Needed at 400,000 a year, this tyre gives a 68 g toy snake its grip on tile, laminate and wood. It goes on a rim 18 mm across and 3.8 mm wide, which has a bead 0.4 mm high and 1.2 mm wide round its middle, on an axle 11 mm above the floor, and it turns in a slot 24 mm long and 6.7 mm wide. The two wheels together carry about 0.2 N, and the drive can put 10.4 mN m on one of them; nothing else may hold the tyre on its rim, even when a child pulls at it.

Grip is what limits the pull of such a light toy, so the tyre is rubber: nitrile, compression moulded as a closed ring.

The axle height makes it 22 mm across. It is 4 mm wide, which covers the rim by 0.1 mm at each edge and leaves room in the slot.

The bore is 17.6 mm, so on the 18 mm rim the rubber is stretched by 2% and holds by its own tension. A groove 0.4 mm deep takes the rim's bead and keeps the tyre from creeping sideways. The ring is strained by about 4.5% when it is stripped over the core that forms this groove, which rubber takes easily.

Against a child's pull the tyre as drawn does not hold. To pass the bead, 18.8 mm across, the rubber stretches by about 5.5% on average; at a modulus of about 4 MPa and a section of 8.5 mm² that is a tension of only 2 N, so some 4 N on the part that shows pulls it off, and a small child can choke on the loose ring. EN 71-1 pulls such a part with 90 N, which is a tension of 45 N. Even the hardest nitrile, at about 20 MPa, would have to stretch by over a quarter for that; it grips smooth floors poorly, and cracks in air when it stays stretched so far. No cure lies within the brief, which rules out any other hold.

The lead engineer therefore has to choose before the tyre is made: either the brief allows it to be bonded to the rim all round, over the full 3.8 mm, with cyanoacrylate, or the tyre fails its need and the toy can't be sold with it. The bond would cover 215 mm²; if only a quarter of that takes the 90 N, it bears 1.7 MPa, which is within reach of cyanoacrylate on nitrile, and a pull on the first bonded wheels has to prove it.

The tread has 24 cross grooves, 0.7 mm wide and 0.3 mm deep. They are shallow against the 2.2 mm of rubber, so the wheel still runs smoothly. The outer edges are rounded to 0.6 mm.

The model, in CadQuery:

```python
"""Tyre."""

import cadquery as cq

WHEEL_D = 22
WHEEL_W = 4
TREADS, TREAD_W, TREAD_DEEP = 24, 0.7, 0.3
BEAD_W = 1.2
BEAD_H = 0.4
TYRE_BORE = 17.6

r, w = TYRE_BORE / 2, WHEEL_W / 2
tyre = (
    cq.Workplane("XZ")
    .moveTo(r, -w)
    .lineTo(WHEEL_D / 2 - 0.6, -w)
    .tangentArcPoint((0.6, 0.6))
    .lineTo(WHEEL_D / 2, w - 0.6)
    .tangentArcPoint((-0.6, 0.6))
    .lineTo(r, w)
    .lineTo(r, BEAD_W / 2)
    .lineTo(r + BEAD_H, 0.2)
    .lineTo(r + BEAD_H, -0.2)
    .lineTo(r, -BEAD_W / 2)
    .close()
    .revolve(360, (0, 0), (0, 1))
)
treads = (
    cq.Workplane("XY")
    .polarArray(WHEEL_D / 2, 180 / TREADS, 360, TREADS)
    .rect(2 * TREAD_DEEP, TREAD_W)
    .extrude(w, both=True)
)

result = tyre.cut(treads)
```
